A stainless pump pipe, 28 mm outside, leaves a cabinet parallel to its floor. A support under it is ready; the upper half of the clamp is missing. Dimensions are from the pipe's axis.

1. Hold the pipe down on the lower half, whose top face lies 0.5 mm below the axis and measures 56 mm across the pipe by 20 mm along it.
2. Two M5 × 60 cap screws, 21 mm to either side, pass through both halves into nuts under the floor. The nuts' threads end 39.1 mm below the axis.
3. Under vacuum, the flexible pump hose pulls the pipe lengthwise with about 60 N. It must not slip.
4. Do not scratch the pipe, and damp the pump's vibration.
5. Indoor air, up to 50 °C.
6. 200 pieces a year.

Steel on steel would mark the pipe and pass on the pump's hum. Acetal is softer, keeps its shape at 50 °C and mills cleanly from plate, with no mould to pay for at this number.

The block matches the lower half, 56 × 20 mm, with a 28 mm round seat for the pipe. It starts 0.5 mm above the axis. The halves therefore stay 1 mm apart, and the screws squeeze the pipe instead of closing the joint.

Its top lies 20 mm above the axis. A 60 mm screw then ends 40 mm below it, just through the nut. Over the pipe 6 mm of acetal remains, and 4.25 mm on either side of each 5.5 mm screw hole.

With friction of 0.2 on two faces, holding 60 N takes 60 / 0.4 = 150 N of clamping, or 75 N a screw. M5 gives that with a light turn.

The model, in CadQuery:

```python
"""Saddle cap."""

import cadquery as cq

KF_TUBE = 28
SADDLE_W = 56
SADDLE_T = 20
SADDLE_SCREW_U = 21
SADDLE_SLIT = 0.5
SADDLE_CAP_H = 20
CLEAR = {3: 3.4, 4: 4.5, 5: 5.5, 6: 6.6, 8: 9, 10: 10.5, 12: 12.5}


def pair(u, v=0):
    return [(-u, v), (u, v)]


start = SADDLE_SLIT
end = SADDLE_CAP_H

tube = cq.Workplane("XZ").circle(KF_TUBE / 2).extrude(SADDLE_T, both=True)

result = (
    cq.Workplane("XY", origin=(0, 0, start))
    .rect(SADDLE_W, SADDLE_T)
    .extrude(end - start)
    .cut(tube)
    .cut(
        cq.Workplane("XY", origin=(0, 0, start))
        .pushPoints(pair(SADDLE_SCREW_U))
        .circle(CLEAR[5] / 2)
        .extrude(end - start)
    )
)
```
